- Fixed half of a small outrunner motor: it joins stator and bearings to a quadcopter's arm.
- Datum: the arm's upper face, on the motor axis. M3 screws come straight up through the arm, in either of two crossed pairs of places at 45° to its length, one pair 19 mm apart and the other 16 mm, and end 4.5 mm above the datum.
- The stator has an 11 mm bore and is 7 mm tall, with its underside at 6.9 mm. Its coils hang 1.4 mm lower.
- Two 4 × 9 × 4 mm bearings sit at 1.3 to 5.3 and 9.9 to 13.9 mm.
- The spinning rotor ring, 27.6 mm across, ends at 5.0 mm.
- Three leads, in a sleeve 5.7 × 2.5 mm, leave outward along the arm, centred 2.25 mm up.
- Thrust 15 N, torque 0.156 N m; up to 40 A heats the coils.
- Outdoor dust and damp. 4,000 a year.

Bearings and stator must share one axis, so the part is turned, from 6061 bar that also carries heat into the foot. A tube of 10.96 mm fits the stator with room for a bond, and a 12.6 mm shoulder sets its height. Both bearing seats are 8.99 mm, with a step between them, which leaves a tube wall of 1 mm.

The deck's top is at 4.5 mm: flush with the screw tips, 1 mm below the coils and 0.5 mm below the rotor ring. All of that height is thread.

For cooling, three slots of 8 × 3.4 mm pierce the deck, and the lowest 1.2 mm is milled away between four legs, which stand where the screw holes are. On the fourth side a 6 mm notch lets the leads drop through the deck and leave beneath its rim. Anodising protects it outdoors.

CAD program (FreeCAD, mm):

```python
"""Motor base."""

from math import cos, radians, sin
import FreeCAD as App
import Part
from FreeCAD import Vector

ARM_T = 5.5
MOTOR_BOLTS = (16, 19)                    # motor foot: four M3 in two crossed pairs, 16 and 19 apart
MOTOR_BOLT_ANGLE = 45
BREAK = 0.3                               # lead-in on turned ends
MOTOR_D = 27.6
FOOT_D, FOOT_STEP_D, FOOT_CONE, FOOT_GROOVE_D, FOOT_GROOVE = 24, 26, 1.2, 24.6, (2.2, 3.2)
MOTOR_BASE_D, MOTOR_BASE_T = 27.4, 4.5
LEG_WIDTH, ARCH_R = 5.4, 6                                     # cooling air leaves by the arches between four legs
VENT_RADIUS, VENT, VENT_ANGLES = 9, (8, 3.4), (90, 180, 270)
STATOR_T = 7
STATOR_Z = 6.9
STATOR_TOP = STATOR_Z + STATOR_T
SHOULDER_D, TUBE_D = 12.6, 10.96
BEARING_SEAT_D, BEARING_STEP_D = 8.99, 7.9                     # seats N7
BEARING_T = 4
BEARING_Z = (1.3, STATOR_TOP - BEARING_T)
LEAD_D = 1.5
SHEATH = (5.7, 2.5)
NOTCH_FROM, NOTCH_TO, NOTCH_WIDTH, NOTCH_R = 6.6, 11.2, 6, 1.7   # the leads drop through the deck and leave under its rim
LEAD_BEND = 3 * LEAD_D
EXIT_Z = 2 * LEAD_BEND - ARM_T - SHEATH[1] / 2
NOTCH_TOP = EXIT_Z + SHEATH[1] / 2


def polar(radius, angle):
    return radius * cos(radians(angle)), radius * sin(radians(angle))


def section(points):
    """Half the section (radius, z) of a round piece."""
    corners = [Vector(r, 0, z) for r, z in points]
    return Part.Face(Part.makePolygon(corners + corners[:1]))


MOTOR_HOLES = [polar(MOTOR_BOLTS[1 - k % 2] / 2, MOTOR_BOLT_ANGLE + 90 * k) for k in range(4)]


def wedge(count, width, root, height):
    """The gap, about +x, between two of so many spokes or legs of that width."""
    tip = width / 2 / sin(radians(180 / count))
    x, y = polar(MOTOR_D * 0.7, 180 / count)
    corners = [Vector(tip, 0, 0), Vector(tip + x, -y, 0), Vector(tip + x, y, 0)]
    gap = Part.Face(Part.makePolygon(corners + corners[:1])).extrude(Vector(0, 0, height))
    return gap.makeFillet(root, [e for e in gap.Edges if e.BoundBox.XMax < tip + 0.01])


def lead_notch(end, height):
    notch = Part.makeBox(end - NOTCH_FROM, NOTCH_WIDTH, height, Vector(NOTCH_FROM, -NOTCH_WIDTH / 2, 0))
    return notch.makeFillet(NOTCH_R, [e for e in notch.Edges if e.BoundBox.ZLength > height / 2])


def vent(angle):
    r = VENT[1] / 2
    half = VENT[0] / 2 - r
    inner, outer = VENT_RADIUS - r, VENT_RADIUS + r
    slot = Part.Wire([
        Part.LineSegment(Vector(outer, -half, 0), Vector(outer, half, 0)).toShape(),
        Part.Arc(Vector(outer, half, 0), Vector(VENT_RADIUS, half + r, 0), Vector(inner, half, 0)).toShape(),
        Part.LineSegment(Vector(inner, half, 0), Vector(inner, -half, 0)).toShape(),
        Part.Arc(Vector(inner, -half, 0), Vector(VENT_RADIUS, -half - r, 0), Vector(outer, -half, 0)).toShape(),
    ])
    solid = Part.Face(slot).extrude(Vector(0, 0, MOTOR_BASE_T))
    return solid.rotated(Vector(0, 0, 0), Vector(0, 0, 1), angle)


seat, step, tube = BEARING_SEAT_D / 2, BEARING_STEP_D / 2, TUBE_D / 2
lower, upper = BEARING_Z[0] + BEARING_T, BEARING_Z[1]
base = section([(seat + BREAK, 0), (FOOT_D / 2, 0), (FOOT_STEP_D / 2, FOOT_CONE), (FOOT_STEP_D / 2, FOOT_GROOVE[0]),
                (FOOT_GROOVE_D / 2, FOOT_GROOVE[0]), (FOOT_GROOVE_D / 2, FOOT_GROOVE[1]), (MOTOR_BASE_D / 2, FOOT_GROOVE[1]),
                (MOTOR_BASE_D / 2, MOTOR_BASE_T), (SHOULDER_D / 2, MOTOR_BASE_T), (SHOULDER_D / 2, STATOR_Z),
                (tube, STATOR_Z), (tube, STATOR_TOP - BREAK), (tube - BREAK, STATOR_TOP), (seat + BREAK, STATOR_TOP),
                (seat, STATOR_TOP - BREAK), (seat, upper), (step, upper), (step, lower), (seat, lower), (seat, BREAK)])
base = base.revolve(Vector(0, 0, 0), Vector(0, 0, 1), 360)

cuts = [Part.makeCylinder(1.5, MOTOR_BASE_T, Vector(x, y, 0)) for x, y in MOTOR_HOLES]
cuts += [vent(angle) for angle in VENT_ANGLES]
cuts.append(lead_notch(NOTCH_TO, MOTOR_BASE_T))
base = base.cut(cuts).removeSplitter()
base = base.cut(lead_notch(MOTOR_D, NOTCH_TOP)).removeSplitter()

arch = wedge(len(MOTOR_HOLES), LEG_WIDTH, ARCH_R, FOOT_CONE)
arches = [arch.rotated(Vector(0, 0, 0), Vector(0, 0, 1), 360 / len(MOTOR_HOLES) * k) for k in range(len(MOTOR_HOLES))]
base = base.cut(arches).removeSplitter()

result = base
Part.show(result)
```
